The thin plastic base cover of a hospital cart has to be held down to the chassis with no screw showing on top. Design the piece that links them at four points.

- Chassis: 25 mm steel plate, top face as datum, with an 8 mm hole at each point.
- Cover: ABS, its flat underside 29.2 mm above the datum. It may not be pierced.
- Fixing: an M6 x 40 screw on a 1.6 mm washer, driven from below the chassis.
- Pull: up to 200 N at one point when somebody lifts the cover's edge.
- The cover comes off for service, and the piece stays with it.
- Cleaning fluid may reach it.
- Yearly need: 240.

Since the cover can't be pierced, the post is bonded to its underside and the screw pulls from below. It is a plain cylinder, 29.2 mm long, so it fills the gap exactly and the screw can't draw the cover hollow.

A diameter of 20 mm gives 314 mm² of glue. A pull of 200 N is then 0.64 MPa, a low stress for a bond on ABS. I turn it from 6061 bar, which doesn't rust under cleaning fluid and takes a thread that can be undone repeatedly.

The screw reaches 40 − 25 − 1.6 = 13.4 mm into the post. The M6 thread is 17 mm deep, and its tapping hole ends at 19 mm, so 10 mm of solid metal stays below the glued face.

The part in build123d (millimetres):

```python
"""Cover post. Bonded under the base cover."""

from build123d import *

PITCH = {2: 0.4, 3: 0.5, 4: 0.7, 5: 0.8, 6: 1, 8: 1.25, 12: 1.75}
CHASSIS_Z, CHASSIS_T = 207, 25
FLOOR_Z = CHASSIS_Z + CHASSIS_T
BASE_TOP = 264
BASE_WALL = 2.8
COVER_POST_D = 20
COVER_THREAD_L = 17
UP = (Align.CENTER, Align.CENTER, Align.MIN)
DOWN = (Align.CENTER, Align.CENTER, Align.MAX)
FLIP = Rot(180, 0, 0)


def drill(places, diameter, depth):
    with Locations(*places):
        Cylinder(diameter / 2, depth, align=DOWN, mode=Mode.SUBTRACT)


def tap_blind(places, m, depth):
    drill(places, m, depth)
    drill(places, m - PITCH[m], depth + 2 * PITCH[m])


with BuildPart() as part:
    Cylinder(COVER_POST_D / 2, BASE_TOP - BASE_WALL - FLOOR_Z, align=UP)
    tap_blind([FLIP], 6, COVER_THREAD_L)

result = part.part
```
